Please design the left headlamp lens of a small toy tank. It fills an eye-shaped window in the nose, glows amber, and carries its own LED. Measure x from the tank's middle, y from midway between the axles (nose negative) and z from the ground.

The window runs from x = 11.6 to about 27 and from z = 22.4 to about 28.7, through a curved wall 1.5 mm thick. Near the lamp the wall's outer face is at y = -57. The lens is fitted from inside, must lie flush with the outer skin, and must not come out forwards, where a child could swallow it.

The LED is a 3 mm type with a 3.8 mm collar. Its axis runs along y at x = 19.5, z = 25.6. The collar's front face is at y = -49.5, and the body reaches 4.2 mm ahead of it. Dry indoor use; 100,000 a year.

The lens has to colour the light, fill the window and hold the LED, so I make it one piece of tinted polystyrene, injection moulded in a polished cavity. The amber is in the material and needs no paint.

The plug follows the window with 0.06 mm of room all round, and its front takes the nose's own curve. Behind the wall a flange reaches up to 0.9 mm past the window, so the lens can't leave forwards. It is 0.95 mm thick and stands 0.05 mm off the wall, for cement. A push from outside rests on that cement alone. The flange stops at x = 26 and z = 22.

A round boss, 4.7 mm across at its mouth, carries the LED. Its bore is 3.06 mm wide for 3 mm, then narrows round the LED's dome, and is 4.4 mm deep for a 4.2 mm body. The collar rests on the mouth, and about 3 mm of amber is left in front to spread the light.

The model, in FreeCAD:

```python
"""Left front lens."""

import math
import FreeCAD as App
import Part
from FreeCAD import Vector

WALL = 1.5
DRAFT = 0.7
LEAN = math.tan(math.radians(1))
HULL_HALF = 30.5
SKIRT_Z = 11.8
SEAM_Z = 22
HULL_LINE = [(-59.5, 4), (-59.35, 11), (-59.2, 18), (-58.6, 24), (-56.4, 29), (-52, 33.4), (-46, 37.2), (-38, 40.3), (-26, 42.6), (-12, 43.4),
             (4, 43), (20, 41.6), (34, 39.5), (44, 37), (52, 33.6), (56.8, 29.4), (58.7, 24), (59.2, 18), (59.35, 11), (59.5, 4)]
SHOULDER, END_CROWN, DECK_CROWN = 5.5, 2.6, 2.2
FRONT_LAMP = [(11.6, 22.6), (13, 25.7), (16, 27.5), (21.6, 28.6), (27, 28.6), (26.1, 25.8), (25.6, 22.6), (18.5, 22.4)]  # x, z: ends and middles of arcs
FRONT_LED = (19.5, -49.5, 25.6)
LED_HOLE = 3.06
LAMP_BACK_Y = 49.6


def block(x, y, z):
    """A box between pairs of limits."""
    return Part.makeBox(*(abs(b - a) for a, b in (x, y, z)), Vector(min(x), min(y), min(z)))


def rod(start, end, d, end_d=None):
    """A cylinder or cone from start to end."""
    start = Vector(*start)
    way = Vector(*end) - start
    if end_d:
        return Part.makeCone(d / 2, end_d / 2, way.Length, start, way)
    return Part.makeCylinder(d / 2, way.Length, start, way)


def peg(tip, root, d):
    """A drafted round, d across at its tip."""
    return rod(tip, root, d, d + 2 * math.dist(tip, root) * math.tan(math.radians(DRAFT)))


def curve(points, steps):
    spline = Part.BSplineCurve()
    spline.interpolate(Points=[Vector(*p) for p in points], Parameters=steps)
    return spline.toShape()


def lengths(points):
    run = [0.0]
    for a, b in zip(points, points[1:]):
        run.append(run[-1] + math.dist(a, b))
    return run


def hull(inset=0.0):
    """Side profiles, lofted from flank to flank."""
    run, foot = lengths(HULL_LINE), HULL_LINE[0][1]
    line = curve([(0, y, z) for y, z in HULL_LINE], run)
    ways = [line.tangentAt(step) for step in run]
    profile = [(y + inset * way.z, z - inset * (way.y if z > foot else 1)) for (y, z), way in zip(HULL_LINE, ways)]
    reach, height = max(y for y, z in HULL_LINE), max(z for y, z in HULL_LINE) - foot
    half, r = HULL_HALF - inset, SHOULDER - inset
    stations = [((half - r) * k / 8, 0) for k in range(8)]
    stations += [(half - r + r * math.sin(a), r - r * math.cos(a)) for a in map(math.radians, (0, 24, 46, 66, 85))]
    sections = []
    for x, roll in [(-x, roll) for x, roll in stations[:0:-1]] + stations:
        back, down = (crown * (x / half) ** 2 + roll for crown in (END_CROWN, DECK_CROWN))
        points = [(y * (1 - back / reach), z - down * max(z - foot, 0) / height) for y, z in profile]
        points = [(x * (1 - (z - SKIRT_Z) * LEAN / half), y, z) for y, z in points]
        sections.append(Part.Wire([curve(points, run), Part.makeLine(Vector(*points[-1]), Vector(*points[0]))]))
    return Part.makeLoft(sections, True, False, False, 8)


def lamp_window(outline, way, grow):
    """A lamp's outline on the left side, drawn out through the nose (way -1) or the tail (way 1)."""
    points = [Vector(x, way * 48, z) for x, z in outline + outline[:1]]
    wire = Part.Wire([Part.Arc(*points[k:k + 3]).toShape() for k in range(0, len(outline), 2)])
    return Part.Face(wire).makeOffset2D(grow).extrude(Vector(0, way * 14, 0))


def led_bore(led, way):
    mouth, way = Vector(*led), Vector(0, way, 0)
    return rod(mouth, mouth + way * 3, LED_HOLE).fuse(rod(mouth + way * 3, mouth + way * 4.4, LED_HOLE, 1.9))


def lens(outline, led, way):
    """A lamp lens for the left side: flush outside, with a flange behind the wall and a socket for a 3 mm LED."""
    x, y, z = led
    part = lamp_window(outline, way, -0.06).common(hull())
    flange = lamp_window(outline, way, 0.9).common(block((0, 26), (-70, 70), (SEAM_Z, 40)))
    part = part.fuse(flange.common(hull(WALL + 0.05)))
    part = part.cut(hull(WALL + 1))
    part = part.cut(block((0, 40), (0, way * LAMP_BACK_Y), (0, 50)))
    part = part.fuse(peg(led, (x, way * 60, z), 4.7).common(hull(WALL + 0.5)))
    return part.cut(led_bore(led, way)).removeSplitter()


result = lens(FRONT_LAMP, FRONT_LED, -1)
Part.show(result)
```
